Inside a robot's wrist this shaft takes the drive from a belt pulley to a mitre gear. Positions are measured from the wrist's centre, outward along the shaft.

- Mitre gear: keyed bore 14, from 14 to 37.
- Double-row bearing 17 x 40 x 17.5, from 37 to 54.5. It locates the shaft.
- Ball bearing 17 x 35 x 10, from 96 to 106.
- Belt pulley: keyed bore 14, from 106 to 124; belt centred at 118.5.
- Keys 5 x 5 x 14. Gear and pulley are each held by an M5 end screw and washer, and should clamp the bearings' inner rings.
- Torque 2.9 N m peak, reversing; up to 3,750 rpm; belt pull about 260 N.
- The housing's bore between the bearings is Ø30.
- 300 a year.

The job is to hold gear and pulley true and leave nothing loose when the drive reverses. I turn the shaft from C45 bar and grind its seats between centres. Plain M5 holes would give the centres nothing to run on, so each opens in a 60° mouth of Ø8, which leaves 8.4 mm of thread. Nor can a wheel cut a sharp corner, and what it left there would hold the inner ring off the collar. So each Ø17 seat has a relief groove 1.5 mm wide and 0.2 mm deep beside the collar.

A Ø21 collar fills the space between the bearings, from 54.5 to 96. Gear and pulley press the inner rings against it, so two end screws clamp everything and no circlips are needed. For that, each Ø17 seat stops 0.2 mm short of its bearing's outer face, and the shaft ends 1 mm inside gear and pulley. The screws then pull on the parts and not on the shaft.

Stress is low. The belt pulls 12.7 mm beyond the root of the Ø14 end: 260 × 12.7 = 3.3 N m, which is 12 MPa there. The bearing and hub bores set the diameters. Each end has a key seat 3 mm deep and an M5 thread of 8.4 mm.

The part in FreeCAD (millimetres):

```python
"""Cross shaft."""

import math
import FreeCAD as App
import Part
from FreeCAD import Vector

PITCH = {3: 0.5, 4: 0.7, 5: 0.8, 6: 1.0, 8: 1.25, 10: 1.5, 12: 1.75, 16: 2.0}
BEARINGS = {"6002": (15, 32, 9), "6003": (17, 35, 10), "6004": (20, 42, 12), "6005": (25, 47, 12), "3203": (17, 40, 17.5), "6808": (40, 52, 7), "6814": (70, 90, 10), "6916": (80, 110, 16)}
LEAD = 0.5
SLIP = 0.03  # on the diameter, between a Ø14 end and its hub
TIGHT = 0.006  # a side, on a bearing seat
PULLEY_FROM = 106
PULLEY_TO = 124
STUB_R = 7
MITRE_BACK = 37
MITRE_LENGTH = 23
KEY_LENGTH = 14
CENTRE_R = 4  # the mouth of the 60 degree centres between which the seats are ground


def polyline(corners):
    """The edges through (radius, z) corners."""
    return Part.makePolygon([Vector(r, 0, z) for r, z in corners]).Edges


def arc(a, middle, b):
    return Part.Arc(a, middle, b).toShape()


def tapped(end, inward, size, depth):
    """A tapped hole on the shaft's axis; the drill's cone stays."""
    drill_r = (size - PITCH[size]) / 2
    drill_depth = depth + 2.5 * PITCH[size]
    return [
        Part.makeCylinder(size / 2, depth, end, inward),
        Part.makeCylinder(drill_r, drill_depth, end, inward),
        Part.makeCone(drill_r, 0, drill_r * math.tan(math.radians(20)), end + inward * drill_depth, inward),
    ]


def key_seat(radius, width, middle):
    """DIN 6885 A seat in a shaft, on its +x side."""
    r = width / 2
    low, high = middle - KEY_LENGTH / 2 + r, middle + KEY_LENGTH / 2 - r
    a, b = Vector(radius, -r, low), Vector(radius, -r, high)
    c, d = Vector(radius, r, high), Vector(radius, r, low)
    outline = Part.Wire([
        Part.makeLine(a, b),
        arc(b, Vector(radius, 0, high + r), c),
        Part.makeLine(c, d),
        arc(d, Vector(radius, 0, low - r), a),
    ])
    return Part.Face(outline).extrude(Vector(-0.6 * width, 0, 0))


COLLAR_R, COLLAR = 10.5, (MITRE_BACK + BEARINGS["3203"][2], PULLEY_FROM - BEARINGS["6003"][2])  # gear and pulley clamp the inner rings against it
STUB_KEY, JOURNAL_R, MITRE_FRONT = 5, 8.5, MITRE_BACK - MITRE_LENGTH
MITRE_KEY, PULLEY_KEY = MITRE_BACK - 10, PULLEY_FROM + 8.5
RELIEF = (1.5, 0.2)  # width and depth of the groove beside the collar, into which the grinding wheel runs out
RELIEF_R = JOURNAL_R + TIGHT - RELIEF[1]

stub_r = STUB_R - SLIP / 2
seat_r = JOURNAL_R + TIGHT
bottom, top = MITRE_FRONT + 1, PULLEY_TO - 1
mitre_step, pulley_step = MITRE_BACK + 0.2, PULLEY_FROM - 0.2
fillet = RELIEF[1]
bulge = fillet * math.sqrt(0.5)

mitre_side = polyline([
    (0, bottom), (stub_r - LEAD, bottom), (stub_r, bottom + LEAD),
    (stub_r, mitre_step), (seat_r - LEAD, mitre_step), (seat_r, mitre_step + LEAD),
    (seat_r, COLLAR[0] - RELIEF[0]), (RELIEF_R, COLLAR[0] - RELIEF[0]), (RELIEF_R, COLLAR[0] - fillet),
])
mitre_fillet = arc(
    Vector(RELIEF_R, 0, COLLAR[0] - fillet),
    Vector(RELIEF_R + fillet - bulge, 0, COLLAR[0] - fillet + bulge),
    Vector(RELIEF_R + fillet, 0, COLLAR[0]),
)
collar = polyline([
    (RELIEF_R + fillet, COLLAR[0]), (COLLAR_R, COLLAR[0]),
    (COLLAR_R, COLLAR[1]), (RELIEF_R + fillet, COLLAR[1]),
])
pulley_fillet = arc(
    Vector(RELIEF_R + fillet, 0, COLLAR[1]),
    Vector(RELIEF_R + fillet - bulge, 0, COLLAR[1] + fillet - bulge),
    Vector(RELIEF_R, 0, COLLAR[1] + fillet),
)
pulley_side = polyline([
    (RELIEF_R, COLLAR[1] + fillet), (RELIEF_R, COLLAR[1] + RELIEF[0]), (seat_r, COLLAR[1] + RELIEF[0]),
    (seat_r, pulley_step - LEAD), (seat_r - LEAD, pulley_step), (stub_r, pulley_step),
    (stub_r, top - LEAD), (stub_r - LEAD, top), (0, top), (0, bottom),
])

CROSS_SHAFT = Part.Face(Part.Wire(mitre_side + [mitre_fillet] + collar + [pulley_fillet] + pulley_side))
shaft = CROSS_SHAFT.revolve(Vector(0, 0, 0), Vector(0, 0, 1), 360)

for end, inward, middle in (
    (Vector(0, 0, bottom), Vector(0, 0, 1), MITRE_KEY),
    (Vector(0, 0, top), Vector(0, 0, -1), PULLEY_KEY),
):
    shaft = shaft.cut(key_seat(STUB_R, STUB_KEY, middle))
    for tool in tapped(end, inward, 5, 11):
        shaft = shaft.cut(tool)
    shaft = shaft.cut(Part.makeCone(CENTRE_R, 0, CENTRE_R / math.tan(math.radians(30)), end, inward))

result = shaft.removeSplitter()
Part.show(result)
```
